This upright forms the free edge of a light guard door, on the left as seen from outside, with the handle outside and the latch parts inside. Heights are from its foot. The door's top member, 20 mm square aluminium tube, meets it at a corner with its centre line at 664 mm; two cross bars of the same tube end on its side at 182 and 482 mm. There is no bottom member. On the centre line of its outer face the handle takes M4 screws at 247 and 427 mm. On the inner face a catch plate takes M4 screws at 71 and 123 mm, and a switch magnet at 607 and 647 mm. The catch holds with 30 N. Twenty are built a year, and screws can be fitted only from outside the tube.

The door's other members are 20 mm aluminium tube, so the stile is too, with a 2 mm wall, and the door's faces lie flush.

The two ends differ. The top is sawn at 45° to meet the top member in a closed corner. The foot has no neighbour and is cut square. It stays open, which also lets hot air out while the door is welded.

The catch pulls with 30 N some 85 mm below the lower bar. That is only 2.6 N m, under 10 MPa, so strength doesn't set the section.

Handle and catch are pulled at every opening, and a 2 mm wall is too thin for M4 threads. Six 6 mm holes therefore take rivet nuts, two in the outer face and four in the inner one. Each hole has a 0.5 mm countersink, so that the fittings sit flat. One jig drills both faces.

The part in FreeCAD (millimetres):

```python
"""Latch stile, lying along x: foot at the -x end, outer face at -z, free edge at -y.

The origin is on the tube's centre line, 332 mm above the foot.
The constants give heights from the machine's underside, 243 mm below the foot.
"""

import FreeCAD as App
import Part
from FreeCAD import Vector

HEIGHT = 940
DECK = 240
TUBE = 20
TUBE_WALL = 2
TUBE_R = 4
POST_H = HEIGHT - TUBE - DECK
M4_NUT = 6
NUT_SINK = 0.5
MID_Z = DECK + POST_H / 2
DOOR_GAP = 3
DOOR_FOOT, DOOR_TOP = DECK + DOOR_GAP, HEIGHT - 1.5 * TUBE - DOOR_GAP
STILE_L = DOOR_TOP - DOOR_FOOT
STILE_Z = (DOOR_TOP + DOOR_FOOT) / 2
HANDLE_PITCH = 180
CATCH_Z = 340
STRIKE_PITCH = 52
SWITCH_Z = 870
SWITCH_PITCH = 40


def pair(middle, pitch):
    return middle - pitch / 2, middle + pitch / 2


def bar(side, radius):
    """A rounded square bar along x, with spare length at its +x end."""
    box = Part.makeBox(STILE_L + TUBE, side, side, Vector(-STILE_L / 2, -side / 2, -side / 2))
    return box.makeFillet(radius, [e for e in box.Edges if e.BoundBox.XLength > side + 1])


def csk_hole(x, side):
    """A countersunk hole through one wall, from the +z (side=1) or -z (side=-1) face."""
    start = Vector(x, 0, side * TUBE / 2)
    inward = Vector(0, 0, -side)
    hole = Part.makeCylinder(M4_NUT / 2, 2 * TUBE_WALL, start, inward)
    sink = Part.makeCone(M4_NUT / 2 + NUT_SINK, M4_NUT / 2, NUT_SINK, start, inward)
    return hole.fuse(sink)


tube = bar(TUBE, TUBE_R).cut(bar(TUBE - 2 * TUBE_WALL, TUBE_R - TUBE_WALL))

# The 45 degree mitre makes the tube longer on the -y side.
mitre = Part.Face(Part.makePolygon([
    Vector(STILE_L / 2 + 2 * TUBE, -2 * TUBE, -TUBE),
    Vector(STILE_L / 2 + 2 * TUBE, 2 * TUBE, -TUBE),
    Vector(STILE_L / 2 - 2 * TUBE, 2 * TUBE, -TUBE),
    Vector(STILE_L / 2 + 2 * TUBE, -2 * TUBE, -TUBE),
])).extrude(Vector(0, 0, 2 * TUBE))

handle_holes = [csk_hole(z - STILE_Z, -1) for z in pair(MID_Z, HANDLE_PITCH)]
catch_holes = [csk_hole(z - STILE_Z, 1) for z in pair(CATCH_Z, STRIKE_PITCH) + pair(SWITCH_Z, SWITCH_PITCH)]

result = tube.cut(mitre)
for hole in handle_holes + catch_holes:
    result = result.cut(hole)

Part.show(result)
```
